- The frame of a lift-out debris basket in a pool robot: it joins floor, rim and four filter panels.
- Datum: basket's upright axis; x and y from it, z from the pool floor on which the robot stands.
- Guides round the basket leave 122 (x) by 194 (y).
- Floor plate: top face z 26.5. Four clasps on it, at x ±20, y ±96, hook inward over an edge at z 38. Two ribs on it, with outer faces at x ±50.7, stand inside the frame's foot and locate it.
- Rim: underside z 194, with 3.8 mm holes at x ±50, y ±86 for thread-forming screws 3.5 x 13. Skirts hang from it to z 191; rounds of 15 mm about the holes are cut out of them for the posts.
- Panels: 3 thick, z 29 to 193.8, outer faces at x ±57 and y ±93. Their upright edges are tongues. At the foot these are 1.5 thick, end 9 mm short of the rim holes' lines and have their outer faces at x ±53 and y ±89; toward the top, ends and outer faces lean outward by 1.4. The tongues stop at z 191; above, the panels are 3 thick over their full width and end 5.9 mm short of the holes' lines.
- Water flows outward. With clogged mesh up to 10 kPa presses on the panels: 264 N on a long one, 145 N on a short one.
- Full basket: 45 N, lifted by the rim.
- The panels slide in from above.
- Chlorinated water. 40,000 a year.

Water pushes the panels outward, so everything that holds them stands outside them. At the foot a wall 2.8 mm thick rises to z 38 outside the panels, and low lips inside complete the groove. Each of the four corner posts has two fins that cover 4 mm of the panels' stepped edges. More pressure closes these joints and leaves debris no straight way past the mesh.

The posts carry the 45 N from foot to rim, about 11 N each. They taper from 17.8 mm at the foot to 13.8 mm at the top and are cored from below, which leaves walls of about 2 mm that cool evenly. The fins are thicker, about 4 mm just above the pockets under their feet; they cool last and may leave sink marks. The posts' tops take the rim's screws.

The foot wall's upper edge is also what the floor's clasps catch on, so the floor needs no screws.

PP is tough, cheap and untroubled by pool chemicals. All features draw up or down, so the tool needs no slides. The outline is 120 x 192 mm, which leaves 1 mm to the guides on every side.

The model, in FreeCAD:

```python
"""Basket cage."""

import math
import FreeCAD as App
import Part
from FreeCAD import Vector

PILOT = {2.9: 2.3, 3.5: 2.8, 4.2: 3.3}  # holes for thread-forming screws
LEFT, RIGHT = 1, -1
SIDES = (RIGHT, LEFT)
BASKET_L = 60
BASKET_W = 96
CAGE_Z = 26.5
RIM_Z = 194
CORNER_R = 10
CAGE_POST = (BASKET_L - CORNER_R, BASKET_W - CORNER_R)
PANEL_IN = 6
PANEL_Z = 29
FIN_IN, FIN_REACH, FIN_TOP, FIN_DRAFT = (2.6, 6.8), 13, RIM_Z - 3.3, 0.5  # a fin on each post covers the panel's edge


def tan(degrees):
    return math.tan(math.radians(degrees))


def rect(x0, x1, y0, y1, r=0):
    return [(x0, y0, r), (x1, y0, r), (x1, y1, r), (x0, y1, r)]


def centred(a, b, r=0):
    return rect(-a, a, -b, b, r)


def outline(corners, inset=0, z=0):
    """A closed line through corners (x, y, radius), moved in by inset."""
    if sum(a[0] * b[1] - b[0] * a[1] for a, b in zip(corners, corners[1:] + corners[:1])) < 0:
        corners = corners[::-1]
    points, ends = [Vector(c[0], c[1], z) for c in corners], []
    for k, p in enumerate(points):
        a, b = (p - points[k - 1]).normalize(), (points[(k + 1) % len(points)] - p).normalize()
        turn = math.atan2(a.cross(b).z, a.dot(b))
        p = p + Vector(0, 0, 1).cross(a + b) * (inset / (1 + a.dot(b)))
        r = max(corners[k][2] - math.copysign(1, turn) * inset, 0.3) if corners[k][2] else 0
        reach = r * math.tan(abs(turn) / 2)
        middle = p + (b - a).normalize() * (r * (1 / math.cos(turn / 2) - 1))
        ends.append((p - a * reach, middle, p + b * reach, r))
    edges = []
    for here, after in zip(ends, ends[1:] + ends[:1]):
        if here[3]:
            edges.append(Part.Arc(*here[:3]).toShape())
        edges.append(Part.LineSegment(here[2], after[0]).toShape())
    return Part.Wire(edges)


def pad(corners, z0, z1, draft=1, inset=0):
    """The outline at z0, carried to z1 and narrowing by the draft on the way (a negative draft widens it)."""
    if not draft:
        return Part.Face(outline(corners, inset, z0)).extrude(Vector(0, 0, z1 - z0))
    return Part.makeLoft([outline(corners, inset, z0), outline(corners, inset + abs(z1 - z0) * tan(draft), z1)], True, True)


def rod(d, a, b, draft=0):
    """A round boss or hole of diameter d at a, narrowing by the draft toward b."""
    way = b - a
    if draft:
        return Part.makeCone(d / 2, d / 2 - way.Length * tan(draft), way.Length, a, way)
    return Part.makeCylinder(d / 2, way.Length, a, way)


def post(d, at, z0, z1, draft=0):
    return rod(d, Vector(*at, z0), Vector(*at, z1), draft)


def pilot(screw_size, at, mouth, end):
    """The cored hole for a thread-forming screw."""
    return post(PILOT[screw_size] + 0.1, at, mouth, end, 0.55)


def turned(profile, at=(0, 0)):
    """A profile of (radius, z) turned about an upright axis."""
    points = [Vector(at[0] + r, at[1], z) for r, z in profile]
    return Part.Face(Part.makePolygon(points + points[:1])).revolve(Vector(*at, 0), Vector(0, 0, 1), 360)


BASKET_PLAN = centred(BASKET_L, BASKET_W, CORNER_R)
CAGE_POSTS = [(a * CAGE_POST[0], b * CAGE_POST[1]) for a in SIDES for b in SIDES]
CAGE_WALL_TOP = 38
CAGE_POST_TOP_R = 6.9
CAGE_POST_PROFILE = [(0, CAGE_Z), (8.9, CAGE_Z), (8.4, 70), (7.9, 110), (7.4, 153), (CAGE_POST_TOP_R, RIM_Z), (0, RIM_Z)]


def band(inset, width, z0, z1, draft=0):
    """A wall that follows the basket's outline."""
    return pad(BASKET_PLAN, z0, z1, draft, inset).cut(pad(BASKET_PLAN, z0, z1, -draft, inset + width))


def cage_hollows():
    """The cores of the posts, and the pockets under the feet of their fins."""
    profile = [(0, CAGE_Z - 1), (6.8, CAGE_Z - 1), (5.1, RIM_Z - 2), (3.5, RIM_Z - 2), (3.3, RIM_Z - 12), (0, RIM_Z - 12)]
    hollows = [turned(profile, at) for at in CAGE_POSTS]
    for way, out, half in PANEL_SIDES:
        for side in SIDES:
            pocket = pad(rect(out - 4.8, out - 2, side * (half - FIN_REACH + 1.8), side * (half - 6.9)), CAGE_Z - 1, CAGE_WALL_TOP - 1.5)
            hollows.append(pocket.rotated(Vector(0, 0, 0), Vector(0, 0, 1), way))
    return hollows


PANEL_SIDES = [(0, BASKET_L, CAGE_POST[1]), (180, BASKET_L, CAGE_POST[1]), (270, BASKET_W, CAGE_POST[0]), (90, BASKET_W, CAGE_POST[0])]  # way, distance, half of the posts' pitch

cage = band(0, 9, CAGE_Z, PANEL_Z)
features = [band(0, 2.8, PANEL_Z, CAGE_WALL_TOP, 1)]
for way, out, half in PANEL_SIDES:
    # the flow presses each panel outward against these fins
    fins = [pad(rect(out - FIN_IN[1], out - FIN_IN[0], side * (half - FIN_REACH), side * (half - 1)), PANEL_Z, FIN_TOP, FIN_DRAFT) for side in SIDES]
    lip = pad(rect(out - PANEL_IN - 1.9, out - PANEL_IN - 0.3, 17 - half, half - 17), PANEL_Z, PANEL_Z + 3, 2)
    features += [feature.rotated(Vector(0, 0, 0), Vector(0, 0, 1), way) for feature in (*fins, lip)]
features += [turned(CAGE_POST_PROFILE, at) for at in CAGE_POSTS]
cage = cage.multiFuse(features).removeSplitter()
cage = cage.cut(cage_hollows())
cage = cage.cut([pilot(3.5, at, RIM_Z, RIM_Z - 13) for at in CAGE_POSTS])

result = cage.removeSplitter()
Part.show(result)
```
